A battery box hangs under a drone on two 12 mm tubes, and one design of clamp should serve at both levels: four to hang the tubes from the hub plate, four to hang the box from the tubes. That makes 160 a year.

With the tube's axis as datum, the sheet that the clamp is fixed to lies 17 mm away. It is 2 mm thick at the hub and 1.2 mm at the box, and has two holes for M3 screws, 6 mm to each side of the axis. The other sheet lies 17 mm away on the opposite side, and the clamp must not touch it.

In a hard landing the packs pull with 420 N, shared by four clamps. The tube must not slide or turn. Tightening has to be possible from the side, since both sheets are in the way of a key.

Each clamp carries 420 / 4 = 105 N, which is little for any metal block, so threads and screw access set the size. It is milled from 6061-T6, tumbled and anodised.

The block is 20 mm wide and 8 mm thick. Two M3 threads, 8 mm deep, enter the face that meets the sheet. The drilled holes stop 10 mm down, so they don't break into the bore.

The tube sits in a 12.05 mm bore. A 1.5 mm slit opens it on the far side, and an M3 pinch screw crosses the slit 9.5 mm from the axis, with its head at the side where a key can reach. One half is drilled clear and the other is threaded, so no nut is needed.

The block ends 13.5 mm beyond the axis, which leaves 3.5 mm to the other sheet. The same piece works either way up.

The part in build123d (millimetres):

```python
"""Rail clamp."""

from build123d import *

M3, M3_CORE, M3_CLEAR = 3, 2.5, 3.4
M4 = 4
M4_CORE = 3.3
EDGE = 0.4  # lead-in chamfer at both mouths of the bore
SLIT = 1.5
RAIL_D = 12
RAIL_DROP = 17
RAIL_CLAMP_W, RAIL_CLAMP_T, RAIL_CLAMP_LOW, RAIL_BORE = 20, 8, -13.5, RAIL_D + 0.05
RAIL_SCREW_Y, RAIL_PINCH_Z, RAIL_THREAD = 6, -9.5, (8, 10)
UNDER = (Align.CENTER, Align.CENTER, Align.MAX)
TO_X = Rot(0, 90, 0)
FROM_X = Rot(0, -90, 0)
FROM_Y = Rot(90, 0, 0)
RAIL_HOLES = [(0, -RAIL_SCREW_Y), (0, RAIL_SCREW_Y)]


def holes(face, points, d, depth):
    """Round holes that go down from the XY plane of the place `face`."""
    with Locations(face), Locations(*points):
        Cylinder(d / 2, depth, align=UNDER, mode=Mode.SUBTRACT)


def tapped(face, points, d, thread, drilled):
    holes(face, points, d, thread)
    holes(face, points, {M3: M3_CORE, M4: M4_CORE}[d], drilled)


def lead_in(face, d):
    """The chamfer at the mouth of a bore."""
    with Locations(face):
        Cone(d / 2 - EDGE, d / 2 + EDGE, 2 * EDGE, align=UNDER, mode=Mode.SUBTRACT)


with BuildPart() as clamp:
    with BuildSketch(Plane.YZ) as outline:
        with Locations((0, RAIL_CLAMP_LOW)):
            Rectangle(RAIL_CLAMP_W, RAIL_DROP - RAIL_CLAMP_LOW, align=(Align.CENTER, Align.MIN))
        fillet(outline.vertices().group_by(Axis.Y)[0], 1)
        Circle(RAIL_BORE / 2, mode=Mode.SUBTRACT)
        Rectangle(SLIT, RAIL_CLAMP_W, align=(Align.CENTER, Align.MAX), mode=Mode.SUBTRACT)
    extrude(amount=RAIL_CLAMP_T / 2, both=True)
    for face in (Pos(RAIL_CLAMP_T / 2, 0, 0) * TO_X, Pos(-RAIL_CLAMP_T / 2, 0, 0) * FROM_X):
        lead_in(face, RAIL_BORE)
    tapped(Pos(0, 0, RAIL_DROP), RAIL_HOLES, M3, *RAIL_THREAD)
    holes(Pos(0, -RAIL_CLAMP_W / 2, 0) * FROM_Y, [(0, RAIL_PINCH_Z)], M3_CLEAR, RAIL_CLAMP_W / 2)
    holes(FROM_Y, [(0, RAIL_PINCH_Z)], M3, RAIL_CLAMP_W / 2)

result = clamp.part
```
